In a suction dock, a rectangular air duct passes through the floor of the bag chamber. Below the floor a duct butts against it, above it an inlet does. Both joints need a seal, and one piece should fit both.

Take the duct's centre as datum. Its bore is 16.5 × 44 mm and its wall 2 mm thick, so the end face is 20.5 × 48 mm. When everything is screwed together, 2.1 mm remain between that face and the floor. Below the floor, a spigot of 15.5 × 43 mm reaches down into the duct. The inlet has the same bore and leaves the same gap above the floor; its end face is at least as large. The parts are large mouldings, so the gap may vary by a few tenths.

An 800 W vacuum motor pulls dusty air through for some seconds at a time. The joint is closed once and seldom opened again. Each dock has two, so 100,000 a year.

The gap varies with large mouldings and nobody will adjust it, so the seal must be soft and thick enough to follow. I take foam 3 mm thick. Closed to 2.1 mm it is squeezed by 30%, and a few tenths either way still leave it under pressure without forcing the parts apart.

The opening is 15.5 × 43 mm, so below the floor the foam fits snugly round the spigot, which shields it from the dust. Outside it is 22.5 × 50 mm. The band is thus 3.5 mm wide and covers the 2 mm wall with 1 mm to spare outside and 0.5 mm inside, even if it is stuck on slightly crooked.

It is a flat frame, so it is cut from adhesive sheet with a steel-rule die. The glue holds it on the floor while duct or inlet is brought up to it.

The model, in CadQuery:

```python
"""Riser gasket. The duct's centre lies at x = 312.25, y = 0; the foam lies flat on z = 0, uncompressed."""

import cadquery as cq

WALL = 2
DUCT_HALF = 24
RISER_X = (302, 322.5)
RISER_FOAM = 3


def gasket(opening, land, t):
    x0, x1, y0, y1 = opening
    width, height = x1 - x0, y1 - y0
    plane = cq.Workplane("XY", origin=((x0 + x1) / 2, (y0 + y1) / 2, 0))
    window = plane.rect(width, height).extrude(t).edges("|Z").fillet(1)
    return (
        plane.rect(width + 2 * land, height + 2 * land)
        .extrude(t)
        .edges("|Z")
        .fillet(3)
        .cut(window)
    )


RISER_BORE = (RISER_X[0] + WALL, RISER_X[1] - WALL, -DUCT_HALF + WALL, DUCT_HALF - WALL)

x0, x1, y0, y1 = RISER_BORE

result = gasket((x0 + 0.5, x1 - 0.5, y0 + 0.5, y1 - 0.5), 3.5, RISER_FOAM)
```
